Join a landing leg to its skid. The datum is the point where the two axes meet, at a right angle.
- The skid is a carbon tube, 25 mm outside, 648 mm long, centred on the leg. It stays on for good.
- The leg is a carbon tube, 30 mm outside, which ends 16 mm above the skid's axis. A depot must be able to take the skid off it with hand tools.
- The leg leans 16° from the vertical, square to the skid. A hard level landing pushes upward with 427 N and sideways with 43 N. The ground pushes on the skid 271 mm to each side of the leg.
- When the aircraft is folded, an arm rests lightly against this part.
- Wet grass, mud and grit. The yearly need is 240.

One joint is permanent and the other comes apart, so they are made differently. The skid is glued in a 25.2 mm bore, 60 mm long, in a barrel with a 1.9 mm wall. The long barrel shortens the skid's free length: the tube sees 214 × 0.241 = 52 N m at its mouth.

The leg enters a 30.1 mm seat, 36 mm deep, and rests on a shoulder. A sawn slit and two M3 screws close the 34 mm ring on it. Most of the landing force goes into the shoulder, and the seat's depth takes the part that acts across the leg. The clamp holds the skid on and keeps it straight.

Between barrel and ring the body is filled out to 34 × 35 mm, so the load spreads into the barrel. Milling 6061 from the solid gives both bores square to each other, and at 240 a year a casting tool has little to offer. Chamfers guide both tubes in. Black anodising covers it.

The model, in build123d:

```python
"""Tee fitting."""

from build123d import *

CLEAR = {3: 3.4, 4: 4.5}
FIT, LEAD_IN = 0.1, 0.5  # play of a tube (ground to +0 -0.1) in its clamp, and the chamfer that guides it in
EAR_W = 13
SLIT, SAW_D, SAW_DEPTH = 1.5, 40, 1.5
SKID_D = 25
STRUT_D = 30
STRUT_FOOT = 16
TEE_D, TEE_H, TEE_BARREL_D, TEE_L, TEE_EAR, TEE_CLAMP_X, TEE_CLAMP_Z = 34, 52, 29, 60, 26, 21.5, (47, 38)
TEE_NECK, TEE_CHEEK, TEE_CORE_D = STRUT_FOOT + 2, TEE_D + 1, 25


def toward(point, way):
    """A place at point with its z along way."""
    return Location(Plane(point, z_dir=way))


def turned(profile, axis=Axis.X):
    """The solid of revolution of (distance along the axis, diameter) corners."""
    with BuildPart() as solid:
        with BuildSketch(Plane.XZ):
            with BuildLine():
                Polyline(*[(a, d / 2) if axis.direction.X else (d / 2, a) for a, d in profile], close=True)
            make_face()
        revolve(axis=axis)
    return solid.part


def bore(point, way, d, depth):
    """A cylinder from point along way, to cut with."""
    return Solid.make_cylinder(d / 2, depth, Plane(point, z_dir=way))


def seat(point, way, d, depth):
    """A bore with a lead-in at its mouth, to cut with."""
    return toward(point, way) * turned([(0, 0), (0, d + 2 * LEAD_IN), (LEAD_IN, d), (depth, d), (depth, 0)], Axis.Z)


def clamp_holes(x, z, width):
    """M3 through a pair of ears: clear on the +y side, tapped on the other."""
    return [bore((x, width, z), (0, -1, 0), CLEAR[3], width), bore((x, 0, z), (0, -1, 0), 3, width)]


def saw_cut(start, end):
    """What a slitting saw takes out of the plane y = 0 while its arbor runs between two (x, z) points."""
    with BuildPart() as cut:
        with BuildSketch(Plane.XZ):
            SlotCenterPoint(((start[0] + end[0]) / 2, (start[1] + end[1]) / 2), end, SAW_D)
        extrude(amount=SLIT / 2, both=True)
    return cut.part


def inner_corners(sketch, test):
    return [v for v in sketch.vertices() if test(v.X, v.Y)]


def clamp_outline(d, ear, width=EAR_W):
    """A ring with its pair of ears toward +x, before it is slit."""
    with BuildSketch() as outline:
        Circle(d / 2)
        Rectangle(ear, width, align=(Align.MIN, Align.CENTER))
        fillet(inner_corners(outline, lambda x, y: x > 0 and abs(abs(y) - width / 2) < 0.01 and x < ear - 1), 5.2)
        fillet(inner_corners(outline, lambda x, y: x > ear - 0.01), 1.5)
    return outline.sketch


TEE_SAW = [(STRUT_D / 2 - SAW_DEPTH + SAW_D / 2, z) for z in (TEE_H + SAW_D / 2, TEE_CLAMP_Z[1])]


def tee_cheek():
    """The T's middle seen along the skid; y is up the strut."""
    with BuildSketch() as cheek:
        Circle(TEE_D / 2)
        Rectangle(TEE_D, TEE_NECK, align=(Align.CENTER, Align.MIN))
    return cheek.sketch


clamp, cheek = clamp_outline(TEE_D, TEE_EAR), tee_cheek()
with BuildPart() as tee:
    extrude(Plane.XZ * cheek, amount=TEE_CHEEK / 2, both=True)
    add(bore((0, -TEE_L / 2, 0), (0, 1, 0), TEE_BARREL_D, TEE_L))
    extrude(Plane.XY.offset(TEE_NECK) * clamp, amount=TEE_H - TEE_NECK)
    add(seat((0, TEE_L / 2, 0), (0, -1, 0), SKID_D + 2 * FIT, TEE_L), mode=Mode.SUBTRACT)
    add(seat((0, 0, TEE_H), (0, 0, -1), STRUT_D + FIT, TEE_H - STRUT_FOOT), mode=Mode.SUBTRACT)
    add(bore((0, 0, 0), (0, 0, 1), TEE_CORE_D, STRUT_FOOT), mode=Mode.SUBTRACT)
    for z in TEE_CLAMP_Z:
        add(clamp_holes(TEE_CLAMP_X, z, EAR_W), mode=Mode.SUBTRACT)
    add(saw_cut(*TEE_SAW), mode=Mode.SUBTRACT)

result = tee.part
```
